On the lid of a small chest, a latch hook turns on this part. The hook must move under one finger and stay wherever it is left. Distances are from the latch plate's outer face.

- Latch plate: 2.7 mm hole through 2.4 mm of zinc. Behind it is a pocket 5.5 mm wide and 0.8 mm deep, closed by the lid's skirt.
- Hook: 4.7 mm bore through a 1 mm wall.
- Between plate and hook: a wave spring, 6 mm bore, 7.6 mm outside, 2.8 mm free height, 29 N/mm. It should press with about 26 N.
- Load: 20 N across the axis, at the hook's wall.
- It is visible from the front, in an antique copper colour.
- Indoors, 20,000 openings; 3,000 a year.

The spring's force depends on one length, so the pivot is a shoulder rivet. Its shoulder stands on the plate and fixes the height, however hard the tail is closed. A neck 2.9 mm long leaves 1.9 mm for the spring under the hook's 1 mm wall: 0.9 mm of squeeze at 29 N/mm gives 26 N.

The neck is 4.5 mm across, free in the hook's bore and inside the spring. The head, 7.5 mm wide and 1.2 mm high, covers the bore and gives the hook a face to rub on; its front edge is rounded to 0.8 mm.

Below the shoulder a 2.5 mm shank goes through the plate's hole. At 20 N and 2.4 mm it bends to only about 31 MPa. Its tail is drilled to 1.7 mm and rolled out to 3.75 mm wide and 0.5 mm high, inside the pocket. Brass turns well and is ductile enough for that; the part is plated before staking.

The part in CadQuery (millimetres):

```python
"""Hook pivot."""

import cadquery as cq

RIVET_D = 2.5
TAIL_D, TAIL_BORE, TAIL_H = 1.5 * RIVET_D, 1.7, 0.5  # the hollow tail, rolled over
PLATE_T = 3.2
NECK_D, POST_HEAD_D, POST_HEAD_H, POST_HEAD_R = 4.5, 7.5, 1.2, 0.8  # of the pivot
POCKET_H = 0.8
POST_GRIP = PLATE_T - POCKET_H
HOOK_T = 2
HOOK_GAP = 0.9
PIVOT_L = HOOK_GAP + HOOK_T


def shank(grip, closed):
    """A rivet's shank down from z = 0, with its hollow tail rolled over, or still straight."""
    straight_l = TAIL_H * (TAIL_D**2 - TAIL_BORE**2) / (RIVET_D**2 - TAIL_BORE**2)
    stem = cq.Workplane("XY").circle(RIVET_D / 2).extrude(-grip)
    tail = (
        cq.Workplane("XY", origin=(0, 0, -grip))
        .circle((TAIL_D if closed else RIVET_D) / 2)
        .circle(TAIL_BORE / 2)
        .extrude(-TAIL_H if closed else -round(straight_l, 1))
    )
    return stem.union(tail)


closed = True
neck_l = PIVOT_L

rivet = (
    cq.Workplane("XY")
    .circle(NECK_D / 2)
    .extrude(neck_l)
    .union(
        cq.Workplane("XY", origin=(0, 0, neck_l))
        .circle(POST_HEAD_D / 2)
        .extrude(POST_HEAD_H)
    )
    .faces(">Z")
    .edges()
    .fillet(POST_HEAD_R)
    .union(shank(POST_GRIP, closed))
)

result = rivet
```
